Eight upright tubes on the outside of a wash bowl feed its spray nozzles and gas jets. Each tube is open at the top and needs a permanent closure.

- The tube is 316L, 25 x 25 mm outside with 3 mm walls and 3 mm outer corner radii, cut off square.
- One side of the tube lies flat against the bowl's wall, which goes on upward past the tube's end.
- Inside is deionised water with a little surfactant, up to 60 °C, or warm nitrogen, both at up to 4 bar. Pressure comes and goes with every wash cycle.
- It must stay tight for the machine's life and shed no particles into the water. Nobody needs to open it.
- 240 a year.

A closure that is never opened needs no thread or gasket, both of which would leave crevices in clean water. So it is a plain plate of 316L, laser-cut, tumbled to remove burrs, and welded all round on the tube's end.

It has the tube's own outline, 25 x 25 mm with 3 mm corner radii. A larger plate would foul the bowl's wall on the side where the tube lies against it. A smaller one would have to be held in the bore while it is welded. Flush edges can be melted together, with little or no filler.

The cap must be welded on before the tube is fixed to the bowl: afterwards the bowl's wall hides one of the four sides from the torch, and that side would leak. The seam on that side is ground flush, so that the tube still lies flat against the wall.

The thickness is 3 mm, like the tube's wall, so both edges heat up evenly. It is ample for the pressure: over the 19 mm bore, held at its edges, the plate sees about 0.31 x 0.4 x 19² / 3² = 5 MPa. The plate has no front or back, and one size serves water and gas tubes.

The part in CadQuery (millimetres):

```python
"""Manifold cap."""

import cadquery as cq

OUTER_TUBE = 25
MANIFOLD_WALL = 3

t = MANIFOLD_WALL
r = MANIFOLD_WALL

result = (
    cq.Workplane("XY")
    .rect(OUTER_TUBE, OUTER_TUBE)
    .extrude(t)
    .edges("|Z")
    .fillet(r)
)
```
